It links a spreader's hand lever to its gate crank. Datum: the crank pin's centre, gate just shut; x rearward, z up, and y rightward from the handle column's middle, in mm.

- Crank and lever link each have a 6.3 hole, 1.9 thick, at y 18 to 19.9. The upper hole is at x 176, z 399. Both ends enter from the right and take M6 lock nuts.
- The upper end also passes a slotted plate at y 15 to 16.9.
- Opening moves the whole rod 10 rearward and 14 up, almost without turning.
- Keep clear of a 22 mm tube across the machine at x 12.5, z 36.7; of bolt heads at y 24 reaching forward to (69, 113) and (77, 140); and of the hopper's rim, whose rear edge is at x 83.5, z 298 to 310.
- Pull 90 N; outdoors; 30,000 a year.

A straight rod between the two holes would run into the cross tube. This one leaves the crank 27 mm rearward, passes under the tube and climbs behind it, about 8 mm clear when shut and 9 mm when open. A second bend, 120 mm below the top, brings it forward of the bolt heads, with about 4 mm left at full opening, yet keeps it 13 mm behind the hopper's rim.

Those detours put the rod up to 30 mm off the line of pull. At 90 N that bends a 6 mm rod to about 130 MPa, so I use S355. Forced against a jam, it yields at about 250 N.

The main run lies in one plane at y 27, and both ends turn inward, so four bends of 8 mm radius make the part on a wire former. The end bends act as shoulders, and 10 mm of M6 thread takes each nut. It is zinc plated.

The part in CadQuery (millimetres):

```python
"""Control rod.

The origin is the middle of the spreader's axle, so the brief's datum lies at x 95.5, z 227.6 here; y is the same.
"""

import math
import cadquery as cq


def polar(radius, angle):
    return cq.Vector(radius * math.cos(math.radians(angle)), radius * math.sin(math.radians(angle)), 0)


def slant(x, z, angle):
    """A frame whose X rises at this angle toward the rear."""
    return cq.Location(cq.Vector(x, 0, z), cq.Vector(0, 1, 0), -angle)


def facing(point, way, x_dir):
    """A frame at the point whose Z points this way."""
    return cq.Location(cq.Plane(origin=point, xDir=x_dir, normal=way))


def spot(frame, point):
    return cq.Vector((frame * cq.Location(cq.Vector(point))).toTuple()[0])


UP = (0, 0, 1)
DOWN = (0, 0, -1)
RIGHT = (0, 1, 0)
TUBE = 22
HANDLE_WALL = 2
SHEET = 1.9
PLATE = 3.04
WASHER_T = 1.6
PLAY = 0.2
FRAME_SLOPE = 60
DIAGONAL = slant(0, 0, FRAME_SLOPE)
CROSSBAR_UP, CROSSBAR_BACK = 81, 3
CROSSBAR = spot(DIAGONAL, (CROSSBAR_UP, 0, -CROSSBAR_BACK))
FOOT_REAR = 93
FOOT_TOP = CROSSBAR.z + TUBE / 2 + PLATE
LOWER_SLOPE, UPPER_SLOPE, KNEE, UPPER_RUN = 73, 52, 358, 202
LOWER = slant(FOOT_REAR - 1, FOOT_TOP - PLATE, LOWER_SLOPE)
UPPER = LOWER * slant(KNEE, 0, UPPER_SLOPE - LOWER_SLOPE) * cq.Location(cq.Vector(UPPER_RUN, 0, 0))
STRAP_Y = TUBE / 2 + 2 * HANDLE_WALL
FLOOR_Z = 216
FUNNEL = (FLOOR_Z, 55, 52, 12), (283, 86, 151, 46)
PIVOT_UP, PIVOT_FORE = 61, 23
GAUGE = UPPER * facing((PIVOT_UP, STRAP_Y, PIVOT_FORE), RIGHT, UP)
ROD_SLOT_X = 44
LEVER_PIN_R = 42
LEVER_CRANK = 36
LEVER_POSE = -7
LEVER_Z = SHEET + 2 * WASHER_T
LINK_L = 30
LINK_Z = LEVER_Z - PLAY - SHEET
ROD_D = 6
ROD_R = 8
ROD_RUN = 120
ROD_ELBOW = 27
ROD_Y = STRAP_Y + LINK_Z + 1 + ROD_R  # each end's bend is its shoulder
CRANK_Y = STRAP_Y + LINK_Z
FUNNEL_SLOPE = math.degrees(math.atan2(FUNNEL[1][0] - FLOOR_Z, FUNNEL[1][1] - FUNNEL[0][1]))
BASE_UP = 40
BASE_OFF = 12
BASE = spot(slant(FUNNEL[0][1], FLOOR_Z, FUNNEL_SLOPE), (BASE_UP, 0, -BASE_OFF))
CRANK_POSE = 19
CRANK_R = 23.5
CRANK_ANGLE = -52
CRANK = facing((BASE.x, CRANK_Y, BASE.z), RIGHT, DOWN)
CRANK_PIN = polar(CRANK_R, CRANK_ANGLE + CRANK_POSE)


def rod_pin(lever):
    """The rod's upper pin in the gauge's straight slot, at this angle of the lever."""
    pin = polar(LEVER_PIN_R, lever - LEVER_CRANK)
    return cq.Vector(ROD_SLOT_X, pin.y - math.sqrt(LINK_L**2 - (ROD_SLOT_X - pin.x) ** 2), 0)


def bent_path(points, radius):
    """A polyline through the points with its corners rounded to this radius."""
    edges = []
    start = points[0]
    for before, corner, after in zip(points, points[1:], points[2:]):
        way_in = (corner - before).normalized()
        way_out = (after - corner).normalized()
        setback = radius * math.tan(way_in.getAngle(way_out) / 2)
        bend_start = corner - way_in * setback
        bend_end = corner + way_out * setback
        edges.append(cq.Edge.makeLine(start, bend_start))
        edges.append(cq.Edge.makeTangentArc(bend_start, way_in, bend_end))
        start = bend_end
    edges.append(cq.Edge.makeLine(start, points[-1]))
    return cq.Wire.assembleEdges(edges)


ROD_TOP, ROD_FOOT = spot(GAUGE, rod_pin(LEVER_POSE)), spot(CRANK, CRANK_PIN)
ROD_PATH = [
    ROD_TOP,
    spot(GAUGE, rod_pin(LEVER_POSE) - cq.Vector(0, ROD_RUN, 0)),
    ROD_FOOT + cq.Vector(ROD_ELBOW, 0, 0),
    ROD_FOOT,
]
ROD_PATH = [
    ROD_TOP - cq.Vector(0, 11, 0),
    *(cq.Vector(p.x, ROD_Y, p.z) for p in ROD_PATH),
    ROD_FOOT - cq.Vector(0, 11, 0),
]

result = (
    cq.Workplane(cq.Plane(origin=ROD_PATH[0], xDir=(1, 0, 0), normal=RIGHT))
    .circle(ROD_D / 2)
    .sweep(bent_path(ROD_PATH, ROD_R))
)
```
